This screw clamps a cable in the aluminium lug of a breaker terminal. All sizes are from the lug's outer face, along the screw's axis.

The lug has a 1/2-20 UNF thread that starts 0.9 mm down and breaks into the 16 mm cable bore at 5.2 mm. The bottom of the bore is at 21.2 mm. The screw must leave the whole bore open for a thick cable, and come within 2.5 mm of the bottom for a thin one.

Above the lug stands the insulating cover. Its outer face is 21.5 mm up, with an access hole of 16.2 mm. The screw is live, so it has to stay below that face in use. The installer turns it with a 1/4 inch hexagon key; allow for 23 N m. It sits indoors for 20 years and may be retightened. Six go into each breaker, 300,000 a year.

To reach a thin cable the screw runs right into the lug, so it is a plain threaded stud with a socket instead of a head. It is 18 mm long. Run in until its outer end is 1 mm below the lug's face, its tip is 19 mm down, 2.2 mm from the bottom of the bore. With the bore fully open it stands 18 - 5.2 = 12.8 mm out of the lug, still 8.7 mm below the cover's face.

At 300,000 a year it is cold headed from 23MnB4 with the socket sunk in the same machine, and the thread is rolled. The socket is 6.35 mm across flats and 6 mm deep; its corners leave 1.9 mm to the thread's root. Hardening to 32 HRC keeps the key from rounding it at 23 N m. Zinc protects the steel.

Both ends have a 0.9 mm chamfer, deeper than the thread. It helps the screw to start, and leaves a flat of 10.9 mm to press on the strands.

CAD program (CadQuery, mm):

```python
"""Cable screw. Heights run from its tip, which presses on the cable, at z = 0 outward to the socket end."""

import math

import cadquery as cq

CABLE_SCREW_D = 12.7
CABLE_SCREW_L = 18
KEY = 6.35
SOCKET_DEPTH = 6
SCREW_CHAMFER = 0.9
DIMPLE = 1.5

socket = (
    cq.Workplane("XY", origin=(0, 0, CABLE_SCREW_L))
    .polygon(6, KEY / math.cos(math.pi / 6))
    .extrude(-SOCKET_DEPTH)
)

dimple = cq.Workplane(
    obj=cq.Solid.makeCone(
        0, DIMPLE, DIMPLE, pnt=cq.Vector(0, 0, CABLE_SCREW_L - SOCKET_DEPTH - DIMPLE)
    )
)

screw = (
    cq.Workplane("XY")
    .circle(CABLE_SCREW_D / 2)
    .extrude(CABLE_SCREW_L)
    .edges("%CIRCLE")
    .chamfer(SCREW_CHAMFER)
    .cut(socket)
    .cut(dimple)
)

result = screw
```
